- One half of a survey drone's V-tail: a fixed fin with a hinged surface behind. It plugs into the fuselage by hand.
- Datum: root leading edge; x along the panel, y aft, z from mid-thickness.
- Root stub: chord 183, section 10% thick.
- Carbon tube: 8 diameter, 160 deep, y 55. Locating pin: 4 diameter, 10 deep, y 126. Plug: 10 × 4, y 78.
- Snap slot in the stub: y 102, 10.6 wide, z −0.8 to −4.6, with a ledge 13 deep to catch behind.
- Hinged surface: x 11 to 280, on a 2 mm wire at y 148.
- Servo: 30 × 30 × 10, output at x 89, y 96, fitted from below under a 56 × 52 cover.
- Load: about 15 N across the panel.
- 100 a year; rain, −10 to 40 °C.

The panel is a thin aerofoil with sockets, a servo bay and a snap hook. Sintered PA12 makes it hollow and in one piece, and its toughness suits the hook.

The skin is 0.8 mm over five 1 mm ribs, with a 2.5 mm root wall. The panel is 328 mm long and tapers to a rounded tip. The carbon tube runs 160 mm in, to a cup that stops it, so it carries the bending: 15 N at mid-panel is about 2.5 N m.

The hook is 19 mm long, 10 wide and 1.4 thick. Its barb must lift 1.4 mm to pass the ledge, and bears last on its rear edge, 13.6 mm from the root: a strain of 1.5 × 1.4 × 1.4 / 13.6² = 1.6%, which nylon takes repeatedly. It drops 0.6 mm beyond the ledge, so it catches despite scatter in printed lengths.

One lug in the middle of the recess supports the wire between its ends. The servo bay has a sunk cover seat, screw posts and a block that keeps the plug on. An 8 mm hole in the root lets the powder out.

The model, in CadQuery:

```python
"""Left tail panel. The brief's datum, the root's leading edge, lies at x 56, y 490, z 0 here."""

import math
import cadquery as cq

GLUE = 0.1  # bond line
PLAY = 0.3  # round covers, and between sintered faces that move
PILOT_TAPPING = 1.7
EDGE = 0.7  # half thickness of the trailing edge
STUB_END = 2.5
WIRE_HOLE = 2.2
FLAP_WALL = 0.8
CHEEK = 3
SHROUD = 4.6
SERVO_L, SERVO_T, SERVO_AXIS, SERVO_FACE, SERVO_LUG, SERVO_LEAD_Y = 30, 10, 6, -5, 3.5, 18
SERVO_PLUG_W, SERVO_PLUG_H, SERVO_PLUG_L, KEEPER = 8, 2.8, 7, 4  # on pins in the servo's side; a keeper behind it stops it shaking off
ROD_L = 52
BALL_X = 1.5
TAIL_ROOT = 56
TAIL_THICK = 0.1
TAIL = ((56, 490, 673), (160, 510, 673), (246, 531, 673), (316, 560, 674), (353, 588, 675), (375, 619, 676), (384, 652, 677))  # x, leading and trailing edge
RUDDER_FROM = 67
RUDDER_L = 269
RUDDER_Y = 638
RUDDER_HORN = 78
WIRE_GRIP = 6  # the hinge wire is bonded in the panel's root and stands out this far, into the stub
WIRE_ROOM = 2.5  # beyond that wire's free end, as the panel shrinks more in the cold
RUDDER_WIRE_L = WIRE_GRIP + RUDDER_FROM - TAIL_ROOT + RUDDER_L + 5
TAIL_JOINER_Y = 545
TAIL_JOINER_D = 8
TAIL_JOINER_FROM = 16
TAIL_JOINER_L = 200
TAIL_PIN_Y, TAIL_PIN_D, TAIL_PLUG_Y, HOOK_Y = 616, 4, 568, 592
HOOK_L, HOOK_W, HOOK_T, HOOK_BARB, HOOK_Z = 19, 10, 1.4, 1.5, -4.5
LEDGE_L, HOOK_PLAY = 13, 0.6  # the barb drops this far behind the ledge
TAIL_RIBS = (98, 170, 214, 270, 325)
TAIL_COVER = (-17, -61, 56, 52)  # middle and sizes, about the ruddervator's horn
TAIL_SEAT = -6  # the servo cover's seat lies this far below the panel's middle
TAIL_PLUG_W, TAIL_PLUG_H, TAIL_PLUG_L = 10, 4, 9
FOOT = (True, True, False)


def blend(xs, ys, x):
    """The value at x on a smooth curve through the points that never overshoots them."""
    rates = [(b - a) / (v - u) for a, b, u, v in zip(ys, ys[1:], xs, xs[1:])]
    slopes = [rates[0], *(2 * p * q / (p + q) if p * q > 0 else 0 for p, q in zip(rates, rates[1:])), rates[-1]]
    k = min(max(sum(u <= x for u in xs) - 1, 0), len(rates) - 1)
    h = xs[k + 1] - xs[k]
    t = (x - xs[k]) / h
    return (1 + 2 * t) * (1 - t) ** 2 * ys[k] + t * (1 - t) ** 2 * h * slopes[k] + t * t * (3 - 2 * t) * ys[k + 1] + t * t * (t - 1) * h * slopes[k + 1]


def row_at(rows, x):
    xs, *columns = zip(*rows)
    return [blend(xs, column, x) for column in columns]


def slab(x, y, z, plane="XY"):
    return (
        cq.Workplane(plane)
        .workplane(offset=z[0])
        .moveTo(x[0], y[0])
        .box(x[1] - x[0], y[1] - y[0], z[1] - z[0], centered=False)
    )


def ordinate(share, side, depth):
    """Height of the upper (side 1) or lower (-1) surface of a NACA four-digit section at a share of its chord."""
    half = 5 * TAIL_THICK * (0.2969 * math.sqrt(share) - 0.126 * share - 0.3516 * share ** 2 + 0.2843 * share ** 3 - 0.1036 * share ** 4)
    return side * (depth * half + EDGE * share)


def surface(lead, trail, side, wall=0, last=1, count=16):
    """Points y, z of one surface, from the leading edge to the last share of the chord, wall inside it."""
    depth = trail - lead
    at = lambda share: cq.Vector(lead + depth * share, ordinate(share, side, depth))
    points = [(lead + wall, 0)]
    for k in range(1, count + 1):
        share = last * (1 - math.cos(k * math.pi / 2 / count))
        way = (at(share * 1.001) - at(share * 0.999)).normalized()
        points.append((at(share).x + side * wall * way.y, at(share).y - side * wall * way.x))
    return points


def foil(x, lead, trail, wall=0, last=1):
    """The closed section of a tail at x."""
    upper, lower = (surface(lead, trail, side, wall, last) for side in (1, -1))
    points = [cq.Vector(x, y, z) for y, z in upper[::-1] + lower[1:]]
    skin = cq.Edge.makeSpline(points, parameters=[float(k) for k in range(len(points))])
    return cq.Wire.assembleEdges([skin, cq.Edge.makeLine(points[-1], points[0])])


def graded(start, end, count):
    """Stations from start to end that close up toward the end."""
    return [end - (end - start) * (0.15 * k / count + 0.85 * (k / count) ** 2) for k in range(count, -1, -1)]


def tail_body(rows, wall=0, last=1, ends=None):
    """A tail surface through rows of x, leading and trailing edge."""
    stations = graded(*(ends or (rows[0][0], rows[-1][0])), 12)
    return cq.Workplane(obj=cq.Solid.makeLoft([foil(x, *row_at(rows, x), wall, last) for x in stations]))


RUDDER_LINK = (RUDDER_FROM + RUDDER_HORN, RUDDER_Y)
TAIL_SERVO = cq.Plane(origin=(RUDDER_LINK[0], RUDDER_LINK[1] - ROD_L, 0), xDir=(1, 0, 0), normal=(0, 0, -1))
SERVO_LUGS = [(SERVO_FACE - SERVO_L / 2, SERVO_L - SERVO_AXIS + SERVO_LUG), (SERVO_FACE - SERVO_L - SERVO_LUG, SERVO_L / 2 - SERVO_AXIS)]
TAIL_HATCH = (RUDDER_LINK[0] + TAIL_COVER[0], RUDDER_LINK[1] + TAIL_COVER[1])
TAIL_HATCH_SCREWS = [(-23.5, 21.5), (-23.5, -21.5), (5, -21.5)]


def make_left_tail_panel():
    hinge, end = RUDDER_Y - SHROUD, RUDDER_FROM + RUDDER_L
    middle = RUDDER_FROM + RUDDER_L / 2
    root = cq.Workplane("YZ", origin=(TAIL_ROOT, 0, 0))
    hatch_floor = cq.Workplane(origin=(*TAIL_HATCH, -20))
    hatch_screws = cq.Workplane(origin=(*TAIL_HATCH, TAIL_SEAT - 1)).pushPoints(TAIL_HATCH_SCREWS)
    servo_lugs = cq.Workplane(TAIL_SERVO).pushPoints(SERVO_LUGS)

    # hollow inside, less the ribs, bosses and hatch frame
    hollow = (
        slab((TAIL_ROOT + STUB_END, TAIL[-3][0] + 10), (0, hinge - 2), (-20, 20))
        .cut(cq.Workplane().pushPoints([(x, RUDDER_Y) for x in TAIL_RIBS]).box(1, 400, 60))
        .cut(root.moveTo(TAIL_JOINER_Y, 0).circle(TAIL_JOINER_D / 2 + 1.5).extrude(16))
        .cut(root.moveTo(TAIL_PIN_Y, 0).circle(TAIL_PIN_D / 2 + 1.5).extrude(13))
        .cut(cq.Workplane(origin=(TAIL_ROOT + 4, TAIL_PLUG_Y, 0)).box(8, 14, 8))
        .cut(
            cq.Workplane("YZ", origin=(TAIL_JOINER_FROM + TAIL_JOINER_L, TAIL_JOINER_Y, 0))
            .cylinder(5, TAIL_JOINER_D / 2 + 1.5)  # cup that stops the joiner
        )
        .cut(hatch_floor.box(TAIL_COVER[2] + 5, TAIL_COVER[3] + 5, 20, centered=FOOT))
        .union(hatch_floor.box(TAIL_COVER[2] - 6, TAIL_COVER[3] - 6, 20, centered=FOOT))
        .cut(hatch_screws.cylinder(40, 3))
        .cut(servo_lugs.box(9, 9, 40))
        .intersect(tail_body(TAIL, FLAP_WALL, 0.88, (TAIL_ROOT, TAIL[-3][0] + 14)))
    )
    tail = tail_body(TAIL).cut(hollow)

    # room for the ruddervator
    lug = (  # lug in the middle of the hinge
        cq.Workplane("YZ", origin=(middle, RUDDER_Y, 0))
        .moveTo(-SHROUD, -2.8)
        .lineTo(0, -2.4)
        .threePointArc((2.4, 0), (0, 2.4))
        .lineTo(-SHROUD, 2.8)
        .close()
        .extrude(CHEEK / 2, both=True)
    )
    tail = tail.cut(slab((RUDDER_FROM, end), (hinge, 800), (-20, 20)).cut(lug))

    # holes in the root and the ribs
    for y, d, length in (
        (RUDDER_Y, WIRE_HOLE, RUDDER_WIRE_L - WIRE_GRIP + WIRE_ROOM),
        (TAIL_JOINER_Y, TAIL_JOINER_D + 2 * GLUE, TAIL_JOINER_FROM + TAIL_JOINER_L - TAIL_ROOT),
        (TAIL_PIN_Y, TAIL_PIN_D + GLUE, 10),
    ):
        tail = tail.cut(root.moveTo(y, 0).circle(d / 2).extrude(length))
    tail = tail.cut(
        cq.Workplane(origin=(TAIL_ROOT, TAIL_PLUG_Y, 0))
        .box(2 * TAIL_PLUG_L, TAIL_PLUG_W + 2 * GLUE, TAIL_PLUG_H + 2 * GLUE)
    )
    tail = tail.cut(cq.Workplane("YZ", origin=(TAIL_ROOT, 520, 0)).cylinder(8, 4))  # lets the powder out
    for x in TAIL_RIBS:
        y, length, radius = (TAIL_PLUG_Y, 8, SERVO_PLUG_W / 2 + 1) if x < TAIL_RIBS[1] else (596, 3, 3)  # the servo's plug passes the first
        tail = tail.cut(cq.Workplane("YZ", origin=(x, y, 0)).cylinder(length, radius))

    # servo cover's seat and screws
    seat = (
        cq.Workplane(origin=(*TAIL_HATCH, TAIL_SEAT))
        .rect(TAIL_COVER[2] + 2 * PLAY, TAIL_COVER[3] + 2 * PLAY)
        .extrude(-10)
        .edges("|Z")
        .fillet(4)
    )
    tail = tail.cut(seat).cut(hatch_screws.cylinder(14, PILOT_TAPPING / 2))

    # servo's bed
    plug_x = SERVO_FACE - SERVO_L
    tail = (
        tail
        .cut(slab((plug_x - PLAY, BALL_X + 4), (-SERVO_AXIS - PLAY, SERVO_L - SERVO_AXIS + PLAY), (-SERVO_T / 2 - PLAY, 20), TAIL_SERVO))
        .cut(
            slab(
                (plug_x - SERVO_PLUG_L - 2, plug_x + SERVO_PLUG_L + 2),
                (SERVO_LEAD_Y - (SERVO_PLUG_W + 1) / 2, SERVO_LEAD_Y + (SERVO_PLUG_W + 1) / 2),
                (-SERVO_PLUG_H, 20 - SERVO_PLUG_H),
                TAIL_SERVO,
            )  # the servo comes out with its plug on
        )
        .cut(servo_lugs.cylinder(13, PILOT_TAPPING / 2))
        .cut(cq.Workplane(TAIL_SERVO).workplane(offset=-1).pushPoints(SERVO_LUGS).box(7, 7, 20, centered=FOOT))
    )

    keeper = (
        cq.Workplane(TAIL_SERVO)
        .moveTo(plug_x - SERVO_PLUG_L - PLAY - KEEPER / 2, SERVO_LEAD_Y + SERVO_PLUG_W / 2)
        .box(KEEPER, KEEPER, KEEPER)
    )
    hook = (
        cq.Workplane("XZ", origin=(TAIL_ROOT, HOOK_Y, HOOK_Z))
        .polyline([
            (1, 0),
            (1, HOOK_T),
            (-HOOK_L, HOOK_T),
            (-HOOK_L, 0.6),
            (4 - HOOK_L, -HOOK_BARB),
            (-LEDGE_L - HOOK_PLAY, -HOOK_BARB),
            (-LEDGE_L - HOOK_PLAY, 0),
        ])
        .close()
        .extrude(HOOK_W / 2, both=True)
    )
    return tail.union(keeper).union(hook)


result = make_left_tail_panel()
```
